A 7 mm flexible mains cord leaves a switch box on the handle of a garden machine, and the user bends it there every time the machine is moved or stored. We need a sleeve that keeps the cord from kinking at the exit.

The box wall is the datum. It is 2.5 mm thick and leans about 9° from square to the cord. The exit is a hexagonal hole, 11.1 mm across flats, half of it in each half of the box, so the sleeve is laid in before the box is closed. It must neither turn nor slide. Inside, a cord clamp begins 9 mm from the wall; it takes the pull, and the sleeve only has to guide. Outside, there is free space along the handle.

Expect rain, sun and frost to -10 °C. 60,000 a year.

The sleeve has to be softer than the box and stiffer than the cord, so it is moulded in flexible PVC.

It grips the wall like a grommet. A hexagonal neck, 11 mm across flats, fills the hole and stops it from turning. A flange on each side, 15 mm inside and 17 mm outside, stops it from sliding. The flanges stand 5.6 mm apart, more than the wall's thickness, because the wall leans and takes up about 5 mm across their width.

Outside, the body runs on for some 57 mm and tapers from 13 to 10.6 mm in diameter. It is stiffest at the wall and gives way toward the tip, so the cord bends in a long curve. A small bead rounds off the end.

The bore is 7 mm at the tip, close on the cord, and widens to 8.4 mm at the box end so that the core can be drawn out that way.

The model, in FreeCAD:

```python
"""Cord sleeve. z = 0 is its end inside the box, and z runs outward along the cord; the middle of the box wall lies at about z = 4.6."""

import FreeCAD as App
import Part
from FreeCAD import Vector
from math import cos, radians, sin, sqrt, tan

CORD = 7
SLEEVE_NECK = 11


def slope(angle):
    return tan(radians(angle))


DRAFT = slope(0.6)

profile = [
    (CORD / 2 + 67 * DRAFT, 0), (7.5, 0.2), (7.5, 1.9), (5.3, 2), (5.3, 7.3),
    (8.5, 7.5), (8.5, 9.7), (6.5, 10), (5.3, 64), (6, 64.5), (6, 66.8), (5, 67),
    (CORD / 2, 67),
]
points = [Vector(r, 0, z) for r, z in profile]
sleeve = Part.Face(Part.makePolygon(points + points[:1])).revolve(
    Vector(0, 0, 0), Vector(0, 0, 1), 360
)

# keyed between the halves of the box
corner = SLEEVE_NECK / sqrt(3)
points = [
    Vector(corner * cos(radians(a)), corner * sin(radians(a)), 1.5)
    for a in range(30, 390, 60)
]
neck = Part.Face(Part.makePolygon(points + points[:1])).extrude(Vector(0, 0, 6.5))
neck = neck.cut(Part.makeCylinder(5, 6.5, Vector(0, 0, 1.5)))

result = sleeve.fuse(neck)
Part.show(result)
```
